A torch holder starts with this piece: it grips the tip of a lifter's ram and lets the rest of the arm tilt. Datum: the ram's axis at the arm's mid-height; x towards the torch, y across the arm.

The ram is 24.99 mm across and bare for 26 mm; its end may stop inside the grip. The user must be able to swing the arm all round it and lock it with a hex key.

The next piece, the knuckle, laps against this one on the plane y 0 and lies on the +y side. Its tongue is 35 mm high and ends in a 17.5 mm radius centred at x 37.5. It pivots at x 54 by 25° each way. Beyond the pivot its shoulder stands on the −y side too, hollowed to a 20 mm radius about the pivot, and this piece's end must turn inside that. Two M5 screws thread into it, at x 54 and, when level, x 36; their heads bear on this piece at y −10.

Peak load is 270 N parallel to the ram at x 119. Spatter and dust are constant. 1,000 pieces a year.

Gripping a round ram at any angle calls for a slit clamp. It is milled from 6061 and anodised, with the 4 mm slit sawn last. The bore is 25.05 mm, with 5 mm of wall at each side. One sunk M5 screw closes it, 19.5 mm from the ram's axis. The piece is 35 mm high, so a ram that enters by 26 mm still passes the screw's middle.

The arm narrows to 20 mm, and half of that is cut away to leave a 10 mm tongue. The cut ends in a 22 mm radius, which clears the knuckle's round end by 0.7 mm at full tilt.

The pivot hole is 5.3 mm. The second screw runs in an arc slot, 5.5 mm wide at 18 mm radius, whose ends set the 25° each way. Across that slot the worst moment is 270 N x 83 mm = 22 N·m, which gives 14 MPa, little for this alloy.

The part in build123d (millimetres):

```python
"""Collar. Here x counts from its slit end, so the ram's axis stands at x 27."""

from build123d import *

CLEAR = {3: 3.4, 4: 4.5, 5: 5.5}
LEAD_IN = 0.5
RAM_D = 25
ARM_H, ARM_W = 35, 20
HEAD_W, HEAD_L, HEAD_R, HEAD_BLEND = 35, 36.5, 3, 6
BORE_AT, BORE_PLAY, SLIT_W = 27, 0.05, 4  # it grips the ram's bare tip over 24 of its height, past the pinch screw
PINCH_AT, PINCH_SINK_D, PINCH_SINK = 7.5, 9, 9
PIVOT_AT, PIVOT_HOLE, LOCK_ARM, TILT = 81, 5.3, 18, 25
TONGUE_TIP, KNUCKLE_TIP = 97, 47
COLLAR_LAP_R = 22


def facing(point, outward):
    """A hole's or screw's place on a face."""
    return Location(Plane(origin=point, z_dir=outward))


def seat(d, depth=None):
    """A bore with its lead-in chamfer."""
    CounterSinkHole(d / 2, d / 2 + LEAD_IN, depth, counter_sink_angle=90)


def collar_outline():
    neck = HEAD_L + (HEAD_W - ARM_W) / 2
    with BuildSketch() as outline:
        Polygon((0, -HEAD_W / 2), (HEAD_L, -HEAD_W / 2), (neck, -ARM_W / 2), (TONGUE_TIP, -ARM_W / 2),
                (TONGUE_TIP, ARM_W / 2), (neck, ARM_W / 2), (HEAD_L, HEAD_W / 2), (0, HEAD_W / 2), align=None)
        fillet(outline.vertices().group_by(Axis.X)[2], HEAD_BLEND)
        fillet(outline.vertices().filter_by_position(Axis.X, 0, HEAD_L), HEAD_R)
    return outline.sketch


def tilt_slot():
    with BuildSketch() as slot:
        with BuildLine(mode=Mode.PRIVATE):
            arc = CenterArc((PIVOT_AT, 0), LOCK_ARM, 180 - TILT, 2 * TILT)
        SlotArc(arc, CLEAR[5])
    return slot.sketch


with BuildPart() as collar:
    extrude(collar_outline(), ARM_H / 2, both=True)
    with BuildSketch(Plane.XZ):  # the tongue's round end
        with Locations((TONGUE_TIP - ARM_H / 2, 0)):
            Rectangle(ARM_H, ARM_H, align=(Align.MIN, Align.CENTER))
            Circle(ARM_H / 2, mode=Mode.SUBTRACT)
    extrude(amount=ARM_W, both=True, mode=Mode.SUBTRACT)
    with BuildSketch(Plane.XZ):  # the half lap
        with Locations((KNUCKLE_TIP + ARM_H / 2 - COLLAR_LAP_R, 0)):
            SlotOverall(TONGUE_TIP, 2 * COLLAR_LAP_R, align=(Align.MIN, Align.CENTER))
    extrude(amount=-HEAD_W, mode=Mode.SUBTRACT)
    with Locations((BORE_AT, 0, ARM_H / 2)):
        seat(RAM_D + BORE_PLAY)
    Box(BORE_AT, SLIT_W, ARM_H, align=(Align.MIN, Align.CENTER, Align.CENTER), mode=Mode.SUBTRACT)
    with Locations(facing((PINCH_AT, -HEAD_W / 2, 0), (0, -1, 0))):
        CounterBoreHole(CLEAR[5] / 2, PINCH_SINK_D / 2, PINCH_SINK, HEAD_W / 2)
        Hole(5 / 2)
    with Locations(facing((PIVOT_AT, 0, 0), (0, -1, 0))):
        Hole(PIVOT_HOLE / 2)
    extrude(Plane.XZ * tilt_slot(), ARM_W, mode=Mode.SUBTRACT)

result = collar.part
```
